- One sheet of the stator core in a small brushless motor. The bonded pack is 5.95 mm high.
- Twelve coils, each of eight turns of 0.5 mm enamelled wire, are wound on the pack after it gets a 0.2 mm insulating coat.
- Datum: motor axis.
- Inside: a tube 10.96 mm across with one flat 5.18 mm from the axis, which must set the pack's angle.
- Outside: fourteen magnets turn on a 22.3 mm inner diameter. The gap should be as small as is safe.
- The field changes at up to 3.3 kHz.
- 136,000 a year.

At 3.3 kHz a solid core would overheat from eddy currents. I stamp the sheet from 0.35 mm M270-35A; the quantity justifies a progressive die. A 0.2 mm sheet would run cooler but needs 30 to a pack instead of 17.

The rim is 22 mm across, for a 0.15 mm air gap. The 11 mm bore has a flat 5.2 mm from the axis, so every sheet lines up with the next and with the tube.

Each of the twelve teeth is 1.7 mm wide. Behind the slots 1.2 mm of yoke remains, more than the 0.85 mm that half a tooth's flux asks for.

A slot has about 9 mm² of area. Its sixteen wires take 16 × 0.196 = 3.1 mm² of copper, which leaves room for coat, enamel and the winding needle. The slot's mouth is 1.4 mm, or 1 mm once coated, so the wire passes easily while the tooth tips still spread toward the magnets.

The model, in CadQuery:

```python
"""Lamination. One sheet of the 12-tooth stator; its varnish bonds it to the next."""

import math
import cadquery as cq

STATOR_D = 22
STATOR_BORE = 11
STATOR_FLAT = 5.2  # from the axis; clocks the sheets on their mandrel and the pack on its base
SHEET_T = 0.35
TEETH, TOOTH_W, YOKE_R, SHOE_R, SLOT_MOUTH = 12, 1.7, 6.7, 10, 1.4


def both_ends(half):
    return half + [(x, -y) for x, y in reversed(half)]


def stator_slot():
    """The slot between two teeth, along x, with its mouth past the rim."""
    half, lips, tooth = math.pi / TEETH, SLOT_MOUTH / 2, TOOTH_W / 2
    beside = lambda x: (x * math.cos(half) + tooth * math.sin(half), x * math.sin(half) - tooth * math.cos(half))
    throat = (SHOE_R - lips * math.sin(half)) / math.cos(half)
    corners = both_ends([beside(YOKE_R), beside(SHOE_R), (throat, lips), (STATOR_D / 2 + 0.6, lips)])
    return (
        cq.Workplane("XY")
        .polyline(corners)
        .close()
        .extrude(SHEET_T)
        .edges("|Z")
        .filter(lambda e: e.Center().x < SHOE_R)
        .fillet(0.3)
        .edges("|Z")
        .filter(lambda e: SHOE_R < e.Center().x < STATOR_D / 2)
        .fillet(0.2)
    )


flat_half = math.sqrt((STATOR_BORE / 2) ** 2 - STATOR_FLAT**2)

sheet = (
    cq.Workplane("XY")
    .circle(STATOR_D / 2)
    .moveTo(STATOR_FLAT, flat_half)
    .threePointArc((-STATOR_BORE / 2, 0), (STATOR_FLAT, -flat_half))
    .close()
    .extrude(SHEET_T)
)

slot = stator_slot()
for k in range(TEETH):
    sheet = sheet.cut(slot.rotate((0, 0, 0), (0, 0, 1), (k + 0.5) * 360 / TEETH))

result = sheet
```
